Design the fixed core of a drone's outer-rotor motor. It holds the stator and the shaft's bearings, and bolts the motor to the arm. Heights are from its mounting face.

- Stator: 17 mm bore, from 10.5 to 16.5 mm up. The windings leave a space 22 mm across below it.
- Two 4 x 9 x 4 ball bearings carry the shaft. The upper one's top face is at 16.5 mm, the lower one's bottom face at 0.
- The arm's seat is a recess 31.4 mm across. Four M3 screws come up through it on a 25 mm circle and reach 3.5 mm above the mounting face.
- In the seat, a 2 mm peg stands 13 mm from the axis, midway between two of the screws. The motor's leads come up opposite, 12.2 mm from the axis, in a bush for a 4.5 mm hole.
- Thrust is 14 N upward, torque 0.25 N m.
- Open to dust. 1,000 a year.

Everything that matters here is round and shares one axis, so I turn it from 6061 bar, from both ends, then drill and tap the flange in a jig. It is anodised, with seats and threads masked.

Each bearing sits in a 4 mm deep seat of 8.99 mm, 0.01 mm tight. The 7.6 mm bore between them leaves a shoulder for each outer ring; the lower one takes the 14 N of thrust. The bearings' centres are 12.5 mm apart.

The stator is bonded on a 16.96 mm spigot, which leaves 0.02 mm for glue all round, and rests on a 19 mm neck. The torque is 29 N at that radius, over 320 mm² of glue: 0.09 MPa.

The flange is 31 mm across and 3.5 mm thick, all of it thread for the screws. A 2.3 mm hole takes the peg, which sets the motor's angle, with its 4.5 mm lead hole over the leads.

The part in CadQuery (millimetres):

```python
"""Motor base. The mounting face lies at z = -4.5, so the brief's heights are 4.5 more than z."""

import math
import cadquery as cq

CORNERS = ((-1, 1), (1, 1), (1, -1), (-1, -1))  # signs of x and y for the flange's four screws
EDGE = 0.3
MOTOR_PCD, FLANGE_D, FLANGE_Z, NECK_D = 25, 31, (-4.5, -1), 19  # four M3 on a 25 mm circle
MOTOR_HOLES = [(sx * MOTOR_PCD / math.sqrt(8), sy * MOTOR_PCD / math.sqrt(8)) for sx, sy in CORNERS]
LEAD_HOLE_D = 4.5
LEAD_HOLE_X = -12.2
CLOCK_X = 13
CLOCK_HOLE = 2.3
STATOR_BORE = 17
STATOR_Z = (6, 12)
BEARING_684, SEAT_D, BASE_BORE = (4, 9, 4), 8.99, 7.6

STATOR_SEAT = STATOR_BORE - 0.04  # room for the glue
BASE_SIDE = [(STATOR_SEAT / 2 - EDGE, STATOR_Z[1]), (STATOR_SEAT / 2, STATOR_Z[1] - EDGE), (STATOR_SEAT / 2, STATOR_Z[0]), (NECK_D / 2, STATOR_Z[0]),
             (NECK_D / 2, FLANGE_Z[1]), (FLANGE_D / 2, FLANGE_Z[1]), (FLANGE_D / 2, FLANGE_Z[0] + EDGE), (FLANGE_D / 2 - EDGE, FLANGE_Z[0])]
BEARING_SEAT = [(SEAT_D / 2 + EDGE, 0), (SEAT_D / 2, EDGE), (SEAT_D / 2, BEARING_684[2]), (BASE_BORE / 2, BEARING_684[2])]  # radius and depth

base = (
    cq.Workplane("XZ")
    .polyline([*BASE_SIDE, *((r, FLANGE_Z[0] + depth) for r, depth in BEARING_SEAT), *((r, STATOR_Z[1] - depth) for r, depth in BEARING_SEAT[::-1])])
    .close()
    .revolve(360, (0, 0, 0), (0, 1, 0))
)
base = (
    base.copyWorkplane(cq.Workplane("XY", origin=(0, 0, FLANGE_Z[1])))
    .pushPoints(MOTOR_HOLES)
    .hole(3)
    .pushPoints([(LEAD_HOLE_X, 0)])
    .hole(LEAD_HOLE_D)
    .pushPoints([(CLOCK_X, 0)])
    .hole(CLOCK_HOLE)
)

result = base
```
